We need the cross frame that joins two fuselage shells under the wing of a 36 kg drone. Twelve a year.

Heights are from the wing's leading edge, up positive; sideways from the centre line.
- Shell outline, leaving out the bulges low on its sides: 252 mm wide, widest at -175, bottom at -256, nearly square with round corners. Each shell has a rebate 3 mm deep, starting 4 mm inside this outline.
- Wing underside above the frame: -12.8.
- Four 8 mm tubes pass through and are bonded: ±66 at -62, and ±102 at -165.
- An equipment tray, 124 wide, slides through with its underside at -200. Screw heads stand 2 mm below it, out to ±48.
- Sensor leads cross at -50, out to ±30.

At landing an airbag pushes up with 960 N on each side of the shell, 90 mm ahead. Hands must reach through above the tray.

The frame has to keep the shell's shape at landing while leaving most of its middle open. Birch plywood suits that: it is light, stiff both ways in its plane, and takes epoxy well. A laser cuts outline and openings in one go.

At 6 mm thick it fills both rebates. Its edge is drawn in 4.15 mm from the shell's outline, which leaves 0.15 mm for glue. The top is cut 0.5 mm below the wing, so the wing never rocks on it.

The door is 176 x 118 mm with its sill at the tray's underside, and a shallow slot in the sill lets the screw heads pass. An 84 x 36 slot above takes the leads. A 14 mm strip stays between slot and door, and nearly 10 mm between door and lower tubes. Two 72 x 18 slots lie below the door, with at least 12.5 mm of wood above them. Tube holes are 8.3 mm, for a bond line all round.

CAD program (FreeCAD, mm):

```python
"""Wing frame, lying flat: x runs left from the centre line, y up from the wing's leading edge, z forward from the frame's rear face."""

import math
import FreeCAD as App
import Part
from FreeCAD import Vector

SIDES = (-1, 1)  # right, left
GLUE = 0.15  # bond line
FIT = 2 * GLUE  # clearance of printed and laser-cut holes
FUSELAGE = (
    (-1358, 62, -46, -24, -35, 4, 4),
    (-1290, 79, -62, -15, -42, 3.3, 4.5),
    (-1160, 85, -76, -11, -52, 2.9, 5),
    (-1020, 87, -81, -11, -56, 2.4, 5),
    (-900, 92, -113, -12, -80, 2.2, 5),
    (-720, 106, -180, -12, -128, 2.1, 5),
    (-540, 122, -235, -8, -168, 2.3, 6),
    (-410, 126, -256, -4, -175, 2.7, 6),
    (-150, 126, -256, 18, -175, 4.4, 6),
    (20, 126, -256, 16, -175, 4.6, 6),
    (100, 130, -253, 17, -175, 2.8, 6),
    (145, 136, -230, 30, -172, 2.5, 6),
    (270, 134, -198, 62, -148, 2.4, 5),
    (380, 110, -178, 50, -124, 2.3, 4),
    (460, 74, -160, -8, -116, 2.2, 3),
    (505, 41, -138, -62, -110, 2, 2.4),
    (522, 8, -115, -99, -107, 2, 2),
)
FRAME_X = -156
FRAME_T = 6
FRAME_INSET = 4
FRAME_DOOR = (88, -200, -82)  # half width, sill, lintel
UPPER_WAY_Z = -50  # slots for the sensor leads
LONGERON_D = 8
UPPER_LONGERON = (66, -62)
LOWER_LONGERON = (102, -165)
CHORD = 385
THICK = 0.15
CAMBER = 0.04
FAR = 3000


def slab(x, y, length, width, radius):
    """A pocket with round corners."""
    block = Part.makeBox(length, width, FRAME_T, Vector(x - length / 2, y - width / 2, 0))
    return block.makeFillet(radius, [e for e in block.Edges if e.BoundBox.ZLength > FRAME_T / 2])


def bisect(values, limit):
    """How many of the rising values are not above the limit."""
    return sum(1 for v in values if v <= limit)


def eased(rows, x):
    """The row at x, on curves that never overshoot the given rows and that round off at the last."""
    along = lambda v: -math.sqrt(rows[-1][0] + 1 - v)
    knots = [along(r[0]) for r in rows]
    steps = [b - a for a, b in zip(knots, knots[1:])]
    rates = [[(v - u) / h for u, v in zip(a[1:], b[1:])] for a, b, h in zip(rows, rows[1:], steps)]
    slopes = [rates[0], *([2 * p * q / (p + q) if p * q > 0 else 0 for p, q in zip(a, b)] for a, b in zip(rates, rates[1:])), rates[-1]]
    k = min(max(bisect(knots, along(x)) - 1, 0), len(steps) - 1)
    h, t = steps[k], (along(x) - knots[k]) / steps[k]
    return [(1 + 2 * t) * (1 - t) ** 2 * a + t * (1 - t) ** 2 * h * p + t * t * (3 - 2 * t) * b + t * t * (t - 1) * h * q
            for a, b, p, q in zip(rows[k][1:], rows[k + 1][1:], slopes[k], slopes[k + 1])]


def girth(rows, x, count, inset=0):
    """Points at even steps up the left side of the section at x, from keel to crown."""
    half, keel, crown, mid, above, below = eased(rows, x)
    fine = []
    for k in range(401):
        c, s = math.sin(k * math.pi / 400), -math.cos(k * math.pi / 400)
        power, high = (above, crown - mid) if s > 0 else (below, mid - keel)
        reach = (abs(c) ** power + abs(s) ** power) ** (-1 / power)
        fine.append(Vector((half - inset) * reach * c, mid + (high - inset) * reach * s, 0))
    run = [0]
    for a, b in zip(fine, fine[1:]):
        run.append(run[-1] + (b - a).Length)
    marks = [(bisect(run, run[-1] * k / count) - 1, run[-1] * k / count) for k in range(1, count)]
    return [fine[0], *(fine[i] + (fine[i + 1] - fine[i]) * ((s - run[i]) / (run[i + 1] - run[i])) for i, s in marks), fine[-1]]


def hoop(rows, x, inset=0):
    """The section at x, drawn in by inset."""
    count = 20
    points = girth(rows, x, count, inset)
    step = (points[1] - points[0]).Length
    halves = []
    for s in SIDES:
        curve = Part.BSplineCurve()
        curve.interpolate(Points=[Vector(s * p.x, p.y, 0) for p in points],
                          InitialTangent=Vector(s * step, 0, 0),
                          FinalTangent=Vector(-s * step, 0, 0),
                          Parameters=[float(i) for i in range(count + 1)])
        halves.append(curve.toShape())
    return Part.Wire(halves)


def foil(x, side, chord=CHORD, thick=THICK, camber=CAMBER):
    """Height of the upper (1) or lower (-1) surface at x behind the nose; the trailing edge is 1.2 thick."""
    u = abs(x) / chord
    half = 5 * thick * (0.2969 * math.sqrt(u) - 0.126 * u - 0.3516 * u ** 2 + 0.2843 * u ** 3 - 0.1036 * u ** 4)
    line = (0.8 * u - u * u) / 0.16 if u < 0.4 else (0.2 + 0.8 * u - u * u) / 0.36
    return chord * (camber * line + side * half) + side * 0.6 * u


half, sill, lintel = FRAME_DOOR
plate = Part.Face(hoop(FUSELAGE, FRAME_X, inset=FRAME_INSET + GLUE)).extrude(Vector(0, 0, FRAME_T))

cuts = [
    slab(0, (sill + lintel) / 2, 2 * half, lintel - sill, 8),
    slab(0, sill, 102, 5, 2),  # the tray's screw heads pass here
    slab(0, UPPER_WAY_Z, 84, 36, 16),
]
for s in SIDES:
    cuts.append(slab(s * 44, sill - 24, 72, 18, 8))
cuts.append(Part.makeBox(2 * FAR, FAR, 2 * FAR, Vector(-FAR, foil(FRAME_X + FRAME_T / 2, -1) - 0.5, -FAR)))
for y, z in (UPPER_LONGERON, LOWER_LONGERON):
    for s in SIDES:
        cuts.append(Part.makeCylinder((LONGERON_D + FIT) / 2, FRAME_T, Vector(s * y, z, 0)))

for tool in cuts:
    plate = plate.cut(tool)

result = plate
Part.show(result)
```
